When someone tugs at its leads, a furnace heater must neither turn nor lift, and this part holds it from the lid beside it against 20 N in either direction. From the heater's axis and the lid's top, the ceramic cap on the heater is Ø36, with a 5 mm split in the plane y = 0, and a clip of Ø37.4 round it has its upper edge at z 61; the lid offers M3 threads at x 28 and 40, both at y 11, and a Ø42 collar flange lies on it. The rod inside the cap is Ø22 and live at 230 V, so keep 3 mm away from it; the lid runs near 180 °C and the cap near 350, and 800 are needed a year.

The split in the cap is a ready-made keyway. A flat nose that stands in it stops rotation, and where the same nose lies over the clip it stops lifting. One bent strip of 304 does both and bears the heat.

It is laser-cut from 2 mm sheet with one bend. In the 5 mm split that leaves 1.5 a side. The nose is 10 mm high, starts at z 61 on the clip's edge, and ends at x 16: 2 mm inside the cap and 5 from the live rod.

The upright begins at x 23, clear of collar flange and clip, and is 22 mm wide. A sideways 20 N at z 66 puts about 1,300 N mm into the foot; at the line of its screw holes, with 10.1 mm³ left, that is some 130 MPa. Cold, 304 yields at 205, but at the lid's 180 °C only at some 135 to 145, so the foot holds with little to spare; past that it takes a slight set, and it folds only at about half as much load again. The foot turns to one side and takes both screws, so the upright can stand in the plane of the split.

The part in build123d (millimetres):

```python
"""Heater tab. Its nose lies in the cap's split, over the band: the cap can't turn, nor the heater lift. The origin is on the heater's axis."""

from build123d import *

def grid(xs, ys, centre=(0, 0)):
    return [(centre[0] + x, centre[1] + y) for x in xs for y in ys]


def at_z(points, z):
    return [(x, y, z) for x, y in points]


UP = (0, 0, 1)
ON_BASE = (Align.CENTER, Align.CENTER, Align.MIN)
CLEARANCE = {3: 3.4, 4: 4.5, 5: 5.5, 6: 6.6}
CHAMBER_Z = 478
CHAMBER_H = 130
PLUG_H = 40
ROOF_H = 40
PLUG_Z = CHAMBER_Z + CHAMBER_H
ROOF_Z = PLUG_Z + PLUG_H
LID_Z = ROOF_Z + ROOF_H
LID_T = 2
LID_TOP = LID_Z + LID_T
HEATER_L = 278
HEATER_TIP = 10
HEATER_LEAD = 19
HEATER_TURNS = 6
HEATER_Z = PLUG_Z - HEATER_TURNS * HEATER_LEAD - HEATER_TIP
HEATER_TOP = HEATER_Z + HEATER_L
CAP_DEPTH = 22
CAP_Z = HEATER_TOP - CAP_DEPTH
BAND_W = 9
BAND_Z = 2
TAB_T, TAB_FROM, TAB_TO, TAB_NOSE, TAB_NOSE_H, TAB_FOOT, TAB_SCREW_Y = 2, 23, 45, 16, 10, 17, 11
TAB_HOLES, TAB_NOSE_Z = grid((28, 40), (TAB_SCREW_Y,)), CAP_Z + BAND_Z + BAND_W - LID_TOP


def facing(places, way):
    """A location at each place, with its z along way."""
    return [Plane(origin=place, z_dir=way).location for place in places]


def holes(places, along, d, depth):
    with Locations(*facing(places, along)):
        Cylinder(d / 2, depth, align=ON_BASE, mode=Mode.SUBTRACT)


half = TAB_T / 2
with BuildPart() as tab:
    with BuildSketch(Plane.YZ.offset(TAB_FROM)) as section:
        Polygon((-half, 0), (TAB_FOOT, 0), (TAB_FOOT, TAB_T), (half, TAB_T), (half, TAB_NOSE_Z + TAB_NOSE_H), (-half, TAB_NOSE_Z + TAB_NOSE_H), align=None)
        fillet(section.vertices().sort_by_distance((-half, 0, 0))[0], 2 * TAB_T)
        fillet(section.vertices().sort_by_distance((half, TAB_T, 0))[0], TAB_T)
    extrude(amount=TAB_TO - TAB_FROM)
    with Locations((TAB_NOSE, 0, TAB_NOSE_Z)):
        Box(TAB_FROM - TAB_NOSE, TAB_T, TAB_NOSE_H, align=(Align.MIN, Align.CENTER, Align.MIN))
    holes(at_z(TAB_HOLES, 0), UP, CLEARANCE[3], TAB_T)

result = tab.part
```
